Deckhands steady our survey vehicle by hand as the crane swings it over the rail. Design the grip they hold.

It sits lengthwise on a round pod, 226 mm in diameter, made of 1.5 mm aluminium sheet. The sheet can be drilled where you like along one line, and will be backed by pads from inside, where there is room for a hand and a key. A gloved hand must go right round the grip, with at least 35 mm free beneath it. Nothing may stand more than 60 mm off the pod. One person pulls with up to 300 N, in any direction. It lives in salt water and on deck. Twenty a year.

A bent rod needs no welds and has no corners to cut a glove, and at 20 a year it needs only a bender. I choose 316 stainless, polished, because salt and wear would soon strip a coating.

The rod is 10 mm thick and its feet are 195 mm apart. Taken as a beam free to turn at its feet, it bends to 300 x 195 / 4 = 14.6 N m. Over a section modulus of 98 mm³ that is 149 MPa, below the steel's 205.

Each foot rises 15 mm straight, then turns through 75° at a 20 mm radius into a shallow bow of 320 mm radius. The grip's top is 50 mm off the pod, and 40 mm stays free under its middle.

The ends are cut flat and tapped M5, 11 mm deep. Screws come from inside the pod. A sideways pull, 45 mm up, loads each with 300 x 45 / (2 x 5) = 1,350 N.

The part in CadQuery (millimetres):

```python
"""Handle."""

import math
import cadquery as cq

PITCH = {3: 0.5, 4: 0.7, 5: 0.8, 6: 1, 8: 1.25, 12: 1.75}
HANDLE_D = 10
HANDLE_LEG, HANDLE_BEND, HANDLE_KNEE_R, HANDLE_BOW_R = 15, 75, 20, 320
HANDLE_SPAN = 2 * (HANDLE_KNEE_R + (HANDLE_BOW_R - HANDLE_KNEE_R) * math.cos(math.radians(HANDLE_BEND)))


def sin(degrees):
    return math.sin(math.radians(degrees))


def cos(degrees):
    return math.cos(math.radians(degrees))


def tan(degrees):
    return math.tan(math.radians(degrees))


def tapped(size, length):
    """A tapped hole, drilled three pitches deeper than its thread."""
    pitch = PITCH[size]
    r = round(size - pitch + 0.01, 1) / 2
    depth = length + 3 * pitch
    corners = [
        (0, -0.3),
        (size / 2, -0.3),
        (size / 2, length),
        (r, length),
        (r, depth),
        (0, depth + r / tan(59)),
    ]
    return cq.Workplane("XZ").polyline(corners).close().revolve(360, (0, 0, 0), (0, 1, 0))


x = HANDLE_SPAN / 2
knee_x, knee_z = x - HANDLE_KNEE_R * (1 - cos(HANDLE_BEND)), HANDLE_LEG + HANDLE_KNEE_R * sin(HANDLE_BEND)
path = (
    cq.Workplane("XZ")
    .moveTo(-x, 0)
    .lineTo(-x, HANDLE_LEG)
    .tangentArcPoint((-knee_x, knee_z), relative=False)
    .tangentArcPoint((knee_x, knee_z), relative=False)
    .tangentArcPoint((x, HANDLE_LEG), relative=False)
    .lineTo(x, 0)
    .wire()
)
handle = cq.Workplane("XY").moveTo(-x, 0).circle(HANDLE_D / 2).sweep(path)

hole = tapped(5, 11)
for way in (-1, 1):
    handle = handle.cut(hole.translate((way * x, 0, 0)))

result = handle
```
